At the top of a drop-out fuse's tube, a small lever latches the tube shut for as long as the fuse link is tight. It also carries the link's current to a fixed spring leaf.

Datum: the lever's pin. z points to the tube; x points to the tube's lower end, tilted 9.5° from its axis toward the tube.

- It turns on a 5 mm pin through a steel collar 12 mm wide, with a 5 mm spacer each side.
- Link tight: it rests on the collar's edge at x 0, z 42. Link melted: it turns 28° and stops on the collar.
- The link's tail, 2.5 mm² strand, comes from the tube's mouth at x -3, z 62 and goes under an M6 screw. Its pull is 35 N, at worst 73 N.
- Shut, the lever stands on two ledges with tops at x -20.7, z -31.5 and a 6 mm gap between them. Closing presses it there with 180 N, 24 mm off the pin.
- The leaf, 30 mm wide, bears from the -x side at 65° to x, with 29 N.
- Hood cheeks are 48 mm apart.
- 100 A, outdoors; 20,000 a year.

The lever needs a smooth nose, a stop finger, a thread and two bearing ears. All but the thread can be bent from one blank of half-hard brass, 3 mm thick, which is then silver plated. The blank is a strip 17 mm wide that spreads to about 58 mm across the ears.

The lower end is curled through 175° to a nose of 6 mm outside radius. It slides over the leaf without an edge and spans the gap between the ledges. The upper end turns over into a finger that meets the collar's edge.

The ears are folded back 23 mm apart inside, which takes the collar and both spacers with 1 mm to spare. Their holes are drilled in line after bending.

The link's screw sits 27 mm above the pin. Strip 3 mm thick gives an M6 thread few turns, so an 8.75 mm hole takes a clinch nut.

A closing load of 180 N at 24 mm is held by 103 N at the finger. Just above the ears this bends the strip with 103 N x 34.5 mm = 3.6 N·m, about 140 MPa.

The model, in build123d:

```python
"""Upper contact. The link holds its finger on the collar, and so its curled nose behind the leaf's catch."""

from math import cos, radians, sin, tan
from build123d import *

ARM_R = 7.5
PIN_D = 5
TONGUE_X, TONGUE_W, TONGUE_T, TONGUE_R, FINGER_END, FINGER_Z, LINK_SCREW_Z, LATCH_EAR = -10.5, 17, 3, 3, -0.4, 42, 27, (25, 21)
NOSE_AT = (-21, -25.5)
NOSE_CURL = 175
CLINCH_HOLE = 8.75


def polar(start, length, angle):
    return start[0] + length * cos(radians(angle)), start[1] + length * sin(radians(angle))


def rounded(*corners):
    """A polygon; a third number on a corner is its radius."""
    with BuildSketch() as sketch:
        Polygon(*[c[:2] for c in corners], align=None)
        for x, y, radius in (c for c in corners if len(c) == 3):
            fillet(sketch.vertices().sort_by_distance((x, y, 0))[0], radius)
    return sketch.sketch


def strip(points, radii, t, shift=0):
    """The edge view of bent strip, from a line and its bend radii; shift moves it to the line's left."""
    with BuildLine() as path:
        FilletPolyline(*points, radius=radii)
    with BuildSketch() as sketch:
        for edge in path.wire().order_edges():
            left, right = [[edge @ u + (edge % u).rotate(Axis.Z, 90) * (shift + s * t / 2) for u in (0, 0.5, 1)] for s in (1, -1)]
            with BuildLine():
                for side in (left, right):
                    Line(side[0], side[2]) if edge.geom_type == GeomType.LINE else ThreePointArc(*side)
                Line(left[0], right[0])
                Line(left[2], right[2])
            make_face()
    return sketch.sketch


def flange(start, end, normal, angle, t, r, outline):
    """A flap bent toward normal from the edge start-end of a sheet's face; its outline has x along that edge."""
    edge = Vector(end) - Vector(start)
    with BuildPart() as part:
        with BuildSketch(Plane.XZ):
            Rectangle(edge.length, t, align=(Align.MIN, Align.MAX))
        revolve(axis=Axis((0, 0, r), (1, 0, 0)), revolution_arc=angle)
        with BuildSketch(Pos(0, 0, r) * Rot(angle, 0, 0) * Pos(0, 0, -r)):
            add(rounded((0, 0), (edge.length, 0), *outline))
        extrude(amount=-t)
    return Plane(start, x_dir=edge, z_dir=normal) * part.part


back, bend, (ear_l, ear_reach) = TONGUE_X + TONGUE_T / 2, TONGUE_R + TONGUE_T / 2, LATCH_EAR
sole, run = NOSE_AT[1] - bend, bend * tan(radians(NOSE_CURL / 2))
toe = (NOSE_AT[0] - run, sole)
with BuildPart() as part:
    with BuildSketch(Plane.XZ):
        add(strip([polar(toe, run + 0.1, 180 - NOSE_CURL), toe, (TONGUE_X, sole), (TONGUE_X, FINGER_Z), (FINGER_END, FINGER_Z)], bend, TONGUE_T))
    extrude(amount=TONGUE_W / 2, both=True)
    ear = add(flange((back, TONGUE_W / 2, ARM_R), (back, TONGUE_W / 2, ARM_R - ear_l), (1, 0, 0), 90, TONGUE_T, TONGUE_R,
                     [(ear_l, 2, 2), (0, ear_reach, ARM_R)]))
    mirror(ear, Plane.XZ)
    with Locations(Rot(90, 0, 0)):
        Hole(PIN_D / 2 + 0.05)
    with Locations(Pos(TONGUE_X, 0, LINK_SCREW_Z) * Rot(0, 90, 0)):
        Hole(CLINCH_HOLE / 2)

result = part.part
```
